- It joins one wrist joint of a robot arm to the next, whose axis crosses at a right angle.
- Datum: the seam of the first joint on its axis, z outward; the next axis runs along x.
- First joint's output: a ring 36 across, face at z -6, six M4 threads on a 23 circle. A tube of 13 stands 3 proud in its centre; a 3 mm dowel stands 4 proud at radius 14, on +x.
- Next joint: a cylinder of 66, axis at z 41.5, with a flat along its underside at z 12.5. Two M5 screws come through it at y ±26.5, with tips at z 9.5.
- Covers of both joints are 73 across. The next joint's meet this piece on 45° planes; the covers' own faces rise to z 41.5 over the first axis.
- A 4 mm cable, a bundle of laced wires, passes the centre and leaves toward -x, under the next joint's flat.
- Torque: 10 Nm, peak 28. Splashes.
- 240 a year.

This is a pipe tee with one branch: round below, with a round bed on top. It is turned from 6061 bar to 73 mm, in line with the covers, and then bed and mitres are milled. A casting would need nearly as much machining, since almost every face is a seat.

A 36 mm hub stands on the output ring. A 13.1 bore centres on the tube, and a reamed hole takes the dowel, which sets the angle. As the hole is round, the dowel also holds the piece along x, within the bore's 0.1 play. The web under the six screw heads is 9 mm thick. A 32 mm bore above it gives room for heads and cable, and the heads end 5.5 mm below the next joint's flat. The cable leaves between flat and bed, which are 4 mm apart at the middle, so its wires just fit.

The bed has the cylinder's own radius of 33, so the joint lies on metal and the screws only clamp. At 28 Nm each takes 28 / 0.053 = 530 N sideways at most. Their threads start deep, at z 18, and hold the M5 over 8.5 mm. The body begins 0.3 above the seam, to turn freely. The mitres rise to z 41, which leaves 0.35 mm to the next joint's covers.

The model, in FreeCAD:

```python
"""Wrist cradle. The branch of a wrist link: mitred like a pipe tee, with a bed for the next motor housing."""

import math
import FreeCAD as App
import Part
from FreeCAD import Vector

LEAD = 0.5  # lead-in chamfer
PITCH = {3: 0.5, 4: 0.7, 5: 0.8, 6: 1, 8: 1.25}
CLEAR = {3: 3.4, 4: 4.5, 5: 5.5, 6: 6.6, 8: 9}
WRIST_STEP = 98
SEAM = 0.3
WRIST_D = 73
WRIST_MID = 56.5
CRADLE_Z = WRIST_STEP - WRIST_MID
CRADLE_BOLT_Y = 26.5
SMALL = {"body": 66, "ring_z": -8, "inner": 36, "out_pcd": 23, "pin": 3, "pin_r": 14}
RING_PROUD = 2
TUBE_COLLAR = 13
FLANGE_SEAT_Z = 3
CLOCK_PIN_L = 8
DOWN = Vector(0, 0, -1)
UP = Vector(0, 0, 1)


def polar(r, angle, z=0):
    return Vector(r * math.cos(math.radians(angle)), r * math.sin(math.radians(angle)), z)


def outline(points, y=0):
    """A face from its corners (x, z)."""
    corners = [Vector(x, y, z) for x, z in points]
    return Part.Face(Part.makePolygon(corners + corners[:1]))


def evenly(count, first=0):
    return [first + 360 * k / count for k in range(count)]


def output_z(s):
    return s["ring_z"] + RING_PROUD


def output_bolts(s, z):
    return [polar(s["out_pcd"] / 2, a, z) for a in evenly(6, 30)]


def clock_hole(s):
    """A dowel clocks the output bearing to the flange that it carries, and so keeps the joint's zero."""
    return Part.makeCylinder(s["pin"] / 2, CLOCK_PIN_L / 2 + 1, Vector(s["pin_r"], 0, output_z(s)), UP)


def tapped_hole(at, d, depth, counter):
    """A blind tapped hole; counter: a counterbore's diameter and depth."""
    return [
        Part.makeCylinder(d / 2, depth, at, DOWN),
        Part.makeCylinder((d - PITCH[d]) / 2, depth + 3 * PITCH[d], at, DOWN),
        Part.makeCylinder(counter[0] / 2, counter[1], at, DOWN),
    ]


PILOT_BORE = TUBE_COLLAR + 0.1
CRADLE_TOP, CRADLE_SPOT = CRADLE_Z - SEAM - 0.2, 18
HUB_Z = output_z(SMALL)
HUB_LEAD = 0.3
CRADLE = [
    (PILOT_BORE / 2, HUB_Z + HUB_LEAD),
    (PILOT_BORE / 2 + HUB_LEAD, HUB_Z),
    (SMALL["inner"] / 2, HUB_Z),
    (SMALL["inner"] / 2, SEAM),
    (WRIST_D / 2, SEAM),
    (WRIST_D / 2, CRADLE_TOP),
    (16, CRADLE_TOP),
    (16, FLANGE_SEAT_Z),
    (PILOT_BORE / 2 + LEAD, FLANGE_SEAT_Z),
    (PILOT_BORE / 2, FLANGE_SEAT_Z - LEAD),
]

part = outline(CRADLE).revolve(Vector(0, 0, 0), Vector(0, 0, 1), 360)

# Mitre
mitre = outline([(0, CRADLE_TOP), (40, CRADLE_TOP - 40), (40, 50), (-40, 50), (-40, CRADLE_TOP - 40)], -40)
part = part.cut(mitre.extrude(Vector(0, 80, 0)))

# Bed for the motor housing
bed = Part.makeCylinder(SMALL["body"] / 2, 80, Vector(0, 0, -40))
bed.rotate(Vector(0, 0, 0), Vector(0, 1, 0), 90)
bed.translate(Vector(0, 0, CRADLE_Z))
part = part.cut(bed)

# Holes
holes = []
for y in (-CRADLE_BOLT_Y, CRADLE_BOLT_Y):
    holes += tapped_hole(Vector(0, y, CRADLE_TOP), 5, CRADLE_TOP - 7.5, (6, CRADLE_TOP - CRADLE_SPOT))
for p in output_bolts(SMALL, FLANGE_SEAT_Z):
    holes.append(Part.makeCylinder(CLEAR[4] / 2, FLANGE_SEAT_Z - HUB_Z, p, DOWN))
holes.append(clock_hole(SMALL))
for hole in holes:
    part = part.cut(hole)

result = part
Part.show(result)
```
